Two storage cabinets per row, 200 a year in all, need an inner wall that hides the opened shutter and carries the left ends of eight shelves at 100 N each, so 400 N on this wall. From the cabinet's outer left face, its front and the ground, the shelf-side face is at 160 mm, the floor is at 120 up with pilot holes at 170 across, 131 and 321 back, and the ceiling, 1,718.5 up, ends in an upturned steadying flange that has its face at 158.8 and pilot holes 1,729.5 up at the same depths, though its height may vary by 2 mm. Shelf clips 1.5 thick hook into slots 2.4 x 14 at 88 and 350 back, the first row's foot 163 up and then every 37 to at least 1,532; the opposite wall holds the latch, and has no front slots in the four rows from 1,014 to 1,125 up; moving shutter parts pass in front of 46 back and behind 415, and the wall is wiped clean indoors.

400 N on some 340 x 1.2 mm of sheet is about 1 MPa, so strength does not set the gauge; stiffness over 1.6 m does. I use 1.2 mm DC01 with a 10 mm flange down each long edge, turned toward the shutter so that the shelf side stays smooth. The edges lie at 52 and 400 mm back, clear of the moving parts.

A 21 mm flange at the foot stands on the floor and takes two screws. At the head the sheet runs up past the steadying flange, with upright slots 10 x 4.6 mm for its screws. They absorb the 2 mm of height scatter, and the flanged part ends 3 mm short of the ceiling for the same reason.

Forty rows of slots let shelves be set in 37 mm steps, except beside the latch. The laser cuts them all with the outline; bending and powder coating finish the part.

CAD program (CadQuery, mm):

```python
"""Tall false wall."""

import cadquery as cq

SILL = 120
HEAD = 1720
SKIN = 1.2
PLATE = 1.5
CLEAR = 4.6
WALL_PLAY, EAR_TOP, EAR_SCREW, EAR_SLOT = 3, 19, 11, 10  # the wall ends short of the ceiling, and its slotted ear laps on the steadying flange
FOOT_SCREWS = 190
FOOT_Y = 226
FALSE_X, FALSE_Y = 160, (52, 400)  # the shelves lie within the opening
WALL_FLANGE, WALL_SCREW_Y = 20, (FOOT_Y - FOOT_SCREWS / 2, FOOT_Y + FOOT_SCREWS / 2)
SLOT, SLOT_Y, SLOT_PITCH, FIRST_SLOT = (2.4, 14), (88, 350), 37, 163
SHELF_SLOTS = (0, 5, 10, 15, 21, 27, 32, 37)  # no clip lies beside the latch
BEND = 2 * SKIN  # outside radius; the inside radius is SKIN

FALSE_SCREWS = [(FALSE_X + WALL_FLANGE / 2, y) for y in WALL_SCREW_Y]


def ceiling(head):
    """The height of the ceiling's underside, at the foot of the steadying flange."""
    return head - PLATE


(y0, y1), x, top = FALSE_Y, FALSE_X - SKIN, ceiling(HEAD)
slot_rows = [FIRST_SLOT + n * SLOT_PITCH for n in range(max(SHELF_SLOTS) + 3)]

# web with the foot flange and the ear
web = (
    cq.Workplane("XZ", origin=(0, y1 - BEND, 0))
    .moveTo(FALSE_X + WALL_FLANGE, SILL)
    .lineTo(x + BEND, SILL)
    .tangentArcPoint((-BEND, BEND))
    .lineTo(x, top + EAR_TOP)
    .lineTo(FALSE_X, top + EAR_TOP)
    .lineTo(FALSE_X, SILL + BEND)
    .tangentArcPoint((SKIN, -SKIN))
    .lineTo(FALSE_X + WALL_FLANGE, SILL + SKIN)
    .close()
    .extrude(y1 - y0 - 2 * BEND)
)

# web with the two side flanges
channel = (
    cq.Workplane("XY", origin=(0, 0, SILL + 8))
    .moveTo(FALSE_X - 10, y0)
    .lineTo(FALSE_X - BEND, y0)
    .tangentArcPoint((BEND, BEND))
    .lineTo(FALSE_X, y1 - BEND)
    .tangentArcPoint((-BEND, BEND))
    .lineTo(FALSE_X - 10, y1)
    .lineTo(FALSE_X - 10, y1 - SKIN)
    .lineTo(FALSE_X - BEND, y1 - SKIN)
    .tangentArcPoint((SKIN, -SKIN))
    .lineTo(x, y0 + BEND)
    .tangentArcPoint((-SKIN, -SKIN))
    .lineTo(FALSE_X - 10, y0 + SKIN)
    .close()
    .extrude(top - WALL_PLAY - (SILL + 8))
)

foot_holes = (
    cq.Workplane("XY", origin=(0, 0, SILL))
    .pushPoints(FALSE_SCREWS)
    .circle(CLEAR / 2)
    .extrude(SKIN)
)

ear_slots = (
    cq.Workplane("YZ", origin=(x, 0, 0))
    .pushPoints([(y, top + EAR_SCREW) for y in WALL_SCREW_Y])
    .slot2D(EAR_SLOT, CLEAR, 90)
    .extrude(SKIN)
)

shelf_slots = (
    cq.Workplane("YZ", origin=(x, 0, 0))
    .pushPoints([(y, z + SLOT[1] / 2) for y in SLOT_Y for z in slot_rows])
    .rect(*SLOT)
    .extrude(SKIN)
)

result = web.union(channel).cut(foot_holes).cut(ear_slots).cut(shelf_slots)
```
